A hand winch has two identical shafts, either of which can take the crank, so 40,000 are needed a year. Measured from the middle, each runs in oil-filled bushes from 40.5 to 52.5 mm on both sides. Their bores are 16 mm as fitted and cannot be machined. DIN 471 16 × 1 rings against the bushes' outer ends locate the shaft. A gear of 16 mm bore is held by a 5 mm cross pin at 16.5 mm toward the crank. The crank has a 1/2 inch square hole with corners rounded to 16 mm, is 7 mm thick, and is clamped by an M12 lock nut 14.4 mm high. At worst the hand applies 275 N at 180 mm radius, 136 mm from the middle, while the gear is pushed sideways with 3 kN at 25 mm. Rain and spray reach it.

Since the bushes cannot be cut, the running clearance comes off the shaft: 16 mm bright C45 bar is ground to 15.9 mm and zinc plated. Both ends are turned, the square is milled and the cross hole drilled.

The cross hole is the weakest section. Gear and hand together bend it by up to 60 Nm, and 60,000 / 184 mm³ gives 326 MPa. With torsion it is about 360 MPa if all peaks coincide, below the yield of bright-drawn C45, about 500 MPa in this size.

The ring grooves start 0.3 mm beyond the bushes, so the shaft turns freely. The square is 12.7 mm across flats and starts at 56.5 mm, where four shoulders stop the crank. It is 6.5 mm long against a 7 mm crank, so the nut clamps the crank and not the end of the square. A 3 mm relief lets the thread run out, and the thread ends 2.6 mm beyond the nut.

The part in FreeCAD (millimetres):

```python
"""Shaft."""

import FreeCAD as App
import Part
from FreeCAD import Vector

FRAME_W = 96
OUTSIDE = FRAME_W / 2
PIN_D = 5
PIN_LEVEL = 16.5
BORE, SHAFT_D, SHAFT_END, SHAFT_TAIL = 16, 15.9, OUTSIDE + 32.5, OUTSIDE + 8
SEAT_LEVEL, SEAT_L, FLATS = OUTSIDE + 8.5, 6.5, 12.7  # crank seat: a 1/2 inch square, and an M12 lock nut at 25 Nm
THREAD_D = 12
RELIEF_D = 9.4
RELIEF_W = 3
BUSH_BOSS_H = 4.5
GROOVE_LEVEL, GROOVE_D, GROOVE_W = OUTSIDE + BUSH_BOSS_H + 0.3, 15.2, 1.1  # for DIN 471 16 x 1
CHAMFER = 0.5


def edges_at(shape, z):
    return [e for e in shape.Edges if abs(e.CenterOfMass.z - z) < 0.001]


shaft = Part.makeCylinder(SHAFT_D / 2, SHAFT_TAIL + SEAT_LEVEL + SEAT_L, Vector(0, 0, -SHAFT_TAIL))
shaft = shaft.makeChamfer(CHAMFER, edges_at(shaft, -SHAFT_TAIL))
relief = Part.makeCylinder(RELIEF_D / 2, RELIEF_W, Vector(0, 0, SEAT_LEVEL + SEAT_L))
thread = Part.makeCylinder(
    THREAD_D / 2,
    SHAFT_END - SEAT_LEVEL - SEAT_L - RELIEF_W,
    Vector(0, 0, SEAT_LEVEL + SEAT_L + RELIEF_W),
)
thread = thread.makeChamfer((THREAD_D - RELIEF_D) / 2, edges_at(thread, SHAFT_END))
shaft = shaft.fuse(relief).fuse(thread)

for level in (GROOVE_LEVEL, -GROOVE_LEVEL - GROOVE_W):
    groove = Part.makeCylinder(BORE, GROOVE_W, Vector(0, 0, level)).cut(
        Part.makeCylinder(GROOVE_D / 2, GROOVE_W, Vector(0, 0, level))
    )
    shaft = shaft.cut(groove)

seat = Part.makeCylinder(BORE, SEAT_L, Vector(0, 0, SEAT_LEVEL)).cut(
    Part.makeBox(FLATS, FLATS, SEAT_L, Vector(-FLATS / 2, -FLATS / 2, SEAT_LEVEL))
)
pin_hole = Part.makeCylinder(PIN_D / 2, 2 * SHAFT_D, Vector(-SHAFT_D, 0, PIN_LEVEL), Vector(1, 0, 0))

result = shaft.cut(seat).cut(pin_hole)
Part.show(result)
```
